This lever keeps a pool robot's lid shut until a thumb presses its button. It swings on a 3 mm pin between lid bearings 12.8 mm apart. From the pin, x aft and z up: the hull's fixed catch is 24 wide, has its tip at (−29.2, −54), and its underside rises forward at 29 degrees. A spring, 6.2 inside and 8 outside, stands on the lever at (20, 2) and pushes down with 11 N. The button has a socket 4 mm square at x = −24, open downward at z = −19.5, and takes two 2.9 mm screws from below at x = −20, y = ±9. A plate at z = −1.6 stops the tail. Six degrees must free the lid, and pushing the lid down must shut it. Wet, chlorinated service; 20,000 a year.

Everything but the screws lies in one plane, so the lever is a 4 mm plate profile, moulded in glass-filled PBT, which stays stiff in water. The mould parts on the middle plane.

The hook's upper face has the catch's slope, nearly square to the line from the pin. A pull on the lid therefore runs through the pin and doesn't turn the latch. The hook reaches 3.5 mm past the catch's tip; six degrees at 55 mm below the pin move it 5.7 mm, so it comes free. Its sloping nose lets the lid push it aside.

A hub 12 mm wide steadies the thin plate on its pin. A 3 mm nub centres the spring. At the button's 24 mm lever the thumb starts against 11 × 20/24 = 9 N. A tang enters the button's socket, and the screws pass through a 2.4 mm pad. Their slots are open at the sides, so the two mould halves form them without a slide.

The part in FreeCAD (millimetres):

```python
"""Latch."""

import math
import FreeCAD as App
import Part
from FreeCAD import Vector

DRAFT = 1
FINE_DRAFT = 0.6
SMALL_CLEAR = 3.3
LATCH_X = -122
LATCH_Z = 249
LATCH_W = 4
LATCH_HUB = 12
LATCH_PIN = 3
KEEPER_Z = LATCH_Z - LATCH_PIN / 2 - 0.1
SPRING_X = -102
SPRING_Z = 251
NUB = 3
TANG_X, TANG_Z0, TANG_Z1, CATCH_X, CATCH_Z = -146, 229.5, 235, -150, 194
PAD_SCREW, PAD_Z, PAD_T = (-142, 9), 229.4, 2.4  # the button is screwed to a pad on the latch


def slope(degrees):
    return math.tan(math.radians(degrees))


def oblong(x0, x1, z0, z1, y, grow=0):
    """A rectangular wire across Y, grown outward."""
    x0, x1, z0, z1 = x0 - grow, x1 + grow, z0 - grow, z1 + grow
    return Part.makePolygon([Vector(x0, y, z0), Vector(x1, y, z0), Vector(x1, y, z1), Vector(x0, y, z1), Vector(x0, y, z0)])


def make_latch():
    """A lever about its pin: the tail under the spring, the tang and the pad under the button, and the hook."""
    profile = [(-96, KEEPER_Z), (-96, SPRING_Z), (SPRING_X + 2, SPRING_Z), (SPRING_X + 2, SPRING_Z + NUB), (SPRING_X - 2, SPRING_Z + NUB), (SPRING_X - 2, SPRING_Z), (-106.6, SPRING_Z), (-107.6, 254),
               (-122, 253.5), (-125.5, 251.5), (-138, 233), (-140.5, TANG_Z0),
               (TANG_X + 2, TANG_Z0), (TANG_X + 2, TANG_Z1), (TANG_X - 2, TANG_Z1), (TANG_X - 2, TANG_Z0), (CATCH_X - 0.5, TANG_Z0), (CATCH_X, CATCH_Z), (CATCH_X - 4.3, CATCH_Z + 2.4), (CATCH_X - 4.7, CATCH_Z + 1.6),
               (CATCH_X + 2, CATCH_Z - 10), (CATCH_X + 5, CATCH_Z - 10), (CATCH_X + 7, CATCH_Z + 10), (-140.5, 221), (-136, 224), (-119, 243.5), (-111, KEEPER_Z)]
    points = [Vector(x - LATCH_X, -LATCH_W / 2, z - LATCH_Z) for x, z in profile]
    lever = Part.Face(Part.makePolygon(points + points[:1])).extrude(Vector(0, LATCH_W, 0))

    half = LATCH_HUB / 2
    (x, y), top = PAD_SCREW, PAD_Z - LATCH_Z
    x -= LATCH_X
    r = SMALL_CLEAR / 2
    added, removed = [], []
    for s in (-1, 1):
        out = Vector(0, s, 0)
        added.append(Part.makeCone(3.8, 3.8 - slope(DRAFT) * half, half, Vector(0, 0, 0), out))
        bore = (LATCH_PIN + 0.2) / 2
        removed.append(Part.makeCone(bore, bore + slope(FINE_DRAFT) * half, half, Vector(0, 0, 0), out))

        pad = (x - 4.2, x + 4.2, top - PAD_T, top)
        added.append(Part.makeLoft([oblong(*pad, 0, slope(FINE_DRAFT) * y),
                                    oblong(*pad, s * (y + 3.5), -slope(FINE_DRAFT) * 3.5)], True, True))

        z = top + 1
        end = Part.Arc(Vector(x - r, s * y, z), Vector(x, s * (y - r), z), Vector(x + r, s * y, z)).toShape()
        rest = Part.makePolygon([Vector(x + r, s * y, z), Vector(x + r, s * (y + 8), z), Vector(x - r, s * (y + 8), z), Vector(x - r, s * y, z)])
        slot = Part.Face(Part.Wire([end] + rest.Edges))
        removed.append(slot.extrude(Vector(0, 0, -PAD_T - 2)))

    return lever.multiFuse(added).removeSplitter().cut(removed).removeSplitter()


result = make_latch()
Part.show(result)
```
